Please design the part that holds the cable in our plug. It must grip sheaths from 11.5 to 21 mm against a 100 N pull and against twisting, and let go again when the nut is slackened.

Datum is a shoulder in the housing's tail, 37 mm inside diameter, that takes forward thrust. Behind it the bore is 39.6 mm, with four keys at 90°, each 2 mm wide and 8 long, reaching in to a radius of 18.5 mm. Ahead of it is a 37 mm recess, 3.7 mm deep, holding a rubber seal with a 1.2 mm web and a 1.9 mm thick rim; your part must squeeze that rim by about 0.4 mm.

A nut closes from behind. Its inner cone slopes 39° to the axis, starts at 36.4 mm diameter 34 mm behind the datum, and advances 8.5 mm. Yearly need: 200,000.

The jaw has to shrink by almost 10 mm and spring back, which calls for long, flexible fingers. PA6 V0 bends well, and moulding the part with its fingers open lets the core pull straight out.

Eight fingers open to 21.2 mm. They are 2.3 mm thick and bend over about 32 mm. On an 11.5 mm sheath the strain is 3 x 2.3 x 4.85 / (2 x 32²) = 1.6 %, and more once the teeth bite, so some set is to be expected. Closing by 6.6 mm of radius narrows each gap by 2π x 6.6 / 8 = 5.2 mm, so the gaps are 5.6 mm wide at the jaw. Their roots are rounded.

Each tooth lies 2.2 mm behind the corner where the cone begins to push, so the push stays close to the bite.

A 2.5 mm flange rests on the shoulder, and four slots in it take the keys. In front, a 34 mm nose squeezes the seal's rim to 1.5 mm. Holding 100 N still has to be tested with real cables.

The part in build123d (millimetres):

```python
"""Cable grip."""

from math import radians, tan
from build123d import *

DRAFT = 0.6
SLOPE = tan(radians(DRAFT))
PLAY = 0.2
EDGE = 0.5
LEAD_IN = 0.9
TAIL_BORE = 39.6
SEAT_AT = 59.8
NUT_AT = 78.5
CONE_AT = 19
CONE_D = 36.4
CONE_ANGLE = 39
CONE_SLOPE = tan(radians(CONE_ANGLE))
SEAL_D = 37
SEAL_T = 1.2
SEAL_RIM = 1.9
SEAL_SQUEEZE = 0.4
GRIP_AT = 63.5
GRIP_R = 18.1
GRIP_T = 2.5
GRIP_KEYS = 4
GRIP_KEY_W = 2
FINGERS = 8
FINGER_GAP = 5.6
FINGER_T = 2.3
FINGER_ROOT_R = 1
GRIP_OPEN, BITE_AT, JAW_L = 21.2, 2.2, 4
KNEE = GRIP_AT - NUT_AT - CONE_AT - EDGE / CONE_SLOPE  # where the cone meets the fingers
FINGER_INSIDE = [(GRIP_OPEN / 2, KNEE - BITE_AT), (CONE_D / 2 - EDGE - FINGER_T, KNEE + 1), (GRIP_R - FINGER_T, -GRIP_T)]
OUTWARD = (Align.MIN, Align.CENTER)


def corners(sketch, *points):
    return [sketch.vertices().sort_by_distance(point)[0] for point in points]


tooth, knee, flange = GRIP_OPEN / 2, CONE_D / 2 - EDGE, TAIL_BORE / 2 - PLAY
nose, nose_l, end = SEAL_D / 2 - SEAL_RIM + SEAL_SQUEEZE, GRIP_AT - SEAT_AT - SEAL_T - PLAY, KNEE - JAW_L
with BuildPart() as grip:
    # Nose in the seal's rim, flange, and a tube that turns in to a tooth under the nut's cone
    with BuildSketch(Plane.XZ) as section:
        Polygon(*FINGER_INSIDE, (GRIP_R - FINGER_T + (GRIP_T + nose_l) * SLOPE, nose_l), (nose - EDGE, nose_l), (nose, nose_l - LEAD_IN),
                (nose, 0), (flange, 0), (flange, -GRIP_T), (GRIP_R, -GRIP_T), (knee, KNEE),
                (knee - JAW_L * CONE_SLOPE, end), (tooth + 2, end), (tooth, KNEE - BITE_AT - EDGE), align=None)
        fillet(corners(section, (knee, KNEE)), 3)
    revolve(axis=Axis.Z)
    with BuildSketch():
        with PolarLocations(SEAL_D / 2 - PLAY, GRIP_KEYS, 180 / GRIP_KEYS):
            Rectangle(GRIP_KEY_W, GRIP_KEY_W + 2 * PLAY, align=OUTWARD)
    extrude(amount=-GRIP_T, mode=Mode.SUBTRACT)
    # Gaps between the fingers, rounded at the roots
    with BuildPart(mode=Mode.PRIVATE) as gap:
        wide, narrow = FINGER_GAP / 2, FINGER_GAP / 2 + (end + GRIP_T) * SLOPE
        with BuildSketch(Plane.YZ) as slot:
            Polygon((-wide, end), (wide, end), (narrow, -GRIP_T), (-narrow, -GRIP_T), align=None)
            fillet(slot.vertices().group_by(Axis.Y)[-1], FINGER_ROOT_R)
        extrude(amount=flange)
    with PolarLocations(0, FINGERS, 180 / FINGERS):
        add(gap.part, mode=Mode.SUBTRACT)

result = grip.part
```
